Twelve of these pads a year soften the ends of travel of a toilet lift and a floor cleaner, in a room washed with mild cleaning agents. Each sits on the upright leg of a corner bracket, 28 mm wide and 28 mm high from the face that the guide rail is bolted to, and meets the end of a greased rail runner: on the lift 43 mm wide and 4.6 to 29 mm above that face, over a rail 20 wide and 17.5 high; on the cleaner 33 mm wide and 4.3 to 27 mm above it, over a rail 15 x 15. Both rails end 0.7 to 0.75 mm short of the pad. The cleaner arrives with 4.5 kg at 200 mm/s, and the lift can push with 850 N for long, and 2,000 N briefly, on two pads at once.

The pad is of nitrile rubber, 5 mm thick and of about 4 MPa, which stands the grease on the runner as well as water and mild cleaning agents. EPDM stands water and cleaning agents too, but not mineral grease, in which it swells and softens. The pad is cut from 5 mm sheet by laser, which needs no tool. Its outline is the bracket's leg, 28 x 28 mm with 2 mm corners, so the bracket backs it all over but for a screw hole, and it can be glued on without a jig.

The cleaner brings 0.5 x 4.5 x 0.2² = 0.09 J. About 490 mm2 of its runner meets the pad. With rubber of about 4 MPa that gives 390 N/mm, so the pad yields 0.7 mm and the force peaks near 265 N.

The lift is the harder case. Half of 850 N on about 430 mm2 is 1.0 MPa and squeezes the pad 1.2 mm, roughly a quarter of its thickness. A brief 2,000 N gives 2.3 MPa and may flatten the pad by half, which is to be tested. One size serves both axes.

CAD program (FreeCAD, mm):

```python
"""Buffer, lying flat: x is the height from the face that the rail is bolted to, and z = 0 meets the runner."""

import FreeCAD as App
import Part
from FreeCAD import Vector

SMALL_BRACKET = (28, 18)
BRACKET_W = 28
BUFFER_T = 5  # nitrile rubber sheet, which stands the runner's grease

plate = Part.makeBox(SMALL_BRACKET[0], BRACKET_W, BUFFER_T, Vector(0, -BRACKET_W / 2, 0))
corners = [e for e in plate.Edges if e.BoundBox.ZLength > BUFFER_T / 2]

result = plate.makeFillet(2, corners)
Part.show(result)
```
